At the top of a radio's dial drive the cord turns back down, and it needs a wheel there.

The wheel runs on a fixed steel pin, 5.95 mm in diameter, that stands out from a steel plate. The free length of the pin is 10.0 mm, between the plate's face and an 8 mm hexagon head. The cord is braided, 1 mm thick, and runs in a plane 6.8 mm from the plate. Its upright run passes 7 mm to one side of the pin's axis, and the other run leaves 30 degrees from it. Both pull with about 6.5 N, so the pin feels at most 13 N.

From end to end of the scale the cord moves 126 mm, by hand and in both directions. It must not climb out when it goes slack during stringing, and the wheel must turn freely without oil for years. 3,000 a year.

With the cord's middle at 7 mm radius and the cord 1 mm thick, the groove's floor is 13 mm in diameter. The groove is 2 mm wide, and the flanges go up to 18 mm, 2.5 mm above the floor, so a slack cord stays in.

The wheel itself is 6 mm wide. The cord's plane is further from the plate than half of that, so a 10 mm hub reaches back towards the plate and makes the piece 9.6 mm long. That leaves 0.4 mm of end float on the pin and keeps the groove in line with the cord. The hub also lengthens the bearing: 13 N on 6 × 9.6 mm is 0.23 MPa, light enough for brass on steel to run dry. The bore is 6 mm, 0.05 mm over the pin.

Free-cutting brass bar suits it. Groove, hub and bore are turned in one chucking, so the groove runs true and the cord's tension doesn't pulse as the wheel turns.

The part in OpenSCAD (millimetres):

```openscad
// Pulley.

$fn = 96;

BORE = 6;
CORD_D = 1;
PULLEY_R = 7;
FLANGE = 2;
PULLEY_L = 9.6;
PULLEY_W = 6;

rim = 2 * (PULLEY_R + FLANGE);
root = 2 * PULLEY_R - CORD_D;
rim_w = PULLEY_W / 2 - 1;
eps = 0.01;

difference() {
    union() {
        // flanges
        translate([0, 0, -PULLEY_W / 2])
            cylinder(d = rim, h = rim_w);
        translate([0, 0, PULLEY_W / 2 - rim_w])
            cylinder(d = rim, h = rim_w);

        // cord groove, its core reaching into both flanges
        cylinder(d = root, h = PULLEY_W - rim_w, center = true);

        // hub
        cylinder(d = 10, h = PULLEY_L - PULLEY_W / 2);
    }

    // bore
    translate([0, 0, -PULLEY_W / 2 - eps])
        cylinder(d = BORE, h = PULLEY_L + 2 * eps);
}
```
